Forty-four of these hold an electrolyzer stack shut against 30 bar, each pulling 45 kN through disc springs that keep the load nearly steady; that makes 2,200 a year. Heights are from the underside of the base plate. Below it sit a 10.75 mm spring pack and two M16 nuts, each 14.8 mm high, which must be able to set the bolt 6 mm up or down to suit the height of the cells. An insulating sleeve with a 16.4 mm bore is bonded on from 51 to 331 mm, and a column of springs with 16.3 mm bores, which the bolt must centre, stands from 356 to 420.5 mm. An 8 mm washer, two more M16 nuts and a domed nut with 18 mm of thread follow. The floor is 195 mm below the datum and a steel plate 546 mm above it, in a dry indoor bay.

Each bolt carries 45 kN, and the M16 thread has 157 mm² to take it, so the stress is 287 MPa. 42CrMo4 yields well above that. The bolt is turned from bar and zinc plated. At 540 mm long it is 34 times as long as it is thick, so both ends have centre holes for the tailstock.

The shank stays plain at 16 mm between the threads. It guides the upper springs with 0.3 mm of play, and at their fitted height no thread lies in their bores.

The upper thread is 52 mm long: 16 in the domed nut, 29.6 in the two nuts and 6.4 spare below them, inside the washer. The lower one is 70 mm and ends 4 mm inside the base. It leaves about 25 mm below the nuts, so they can shift the bolt by the 6 mm asked for either way. Chamfers of 1.5 mm start the nuts.

The part in OpenSCAD (millimetres):

```openscad
// Tie bolt. Its lower end is at z = 0, which lies 65.9 below the underside of the base plate.

$fn = 96;

CENTRE_ANGLE = 60;
BOLT_D = 16;
BOLT_L = 540;
BOLT_CHAMFER = 1.5;
BOLT_CENTRE_D = 4;

eps = 0.01;

function point_depth(d, angle) = d / 2 / tan(angle / 2);

// The cone that a pointed tool leaves, going down from z = 0.
module point(d, angle) {
    translate([0, 0, -point_depth(d, angle)])
        cylinder(h = point_depth(d + 2 * eps, angle), r1 = 0, r2 = d / 2 + eps);
}

module bar(d, length, lead) {
    rotate_extrude()
        polygon([
            [0, 0],
            [d / 2 - lead, 0],
            [d / 2, lead],
            [d / 2, length - lead],
            [d / 2 - lead, length],
            [0, length]
        ]);
}

difference() {
    bar(BOLT_D, BOLT_L, BOLT_CHAMFER);

    translate([0, 0, BOLT_L])
        point(BOLT_CENTRE_D, CENTRE_ANGLE);
    mirror([0, 0, 1])
        point(BOLT_CENTRE_D, CENTRE_ANGLE);
}
```
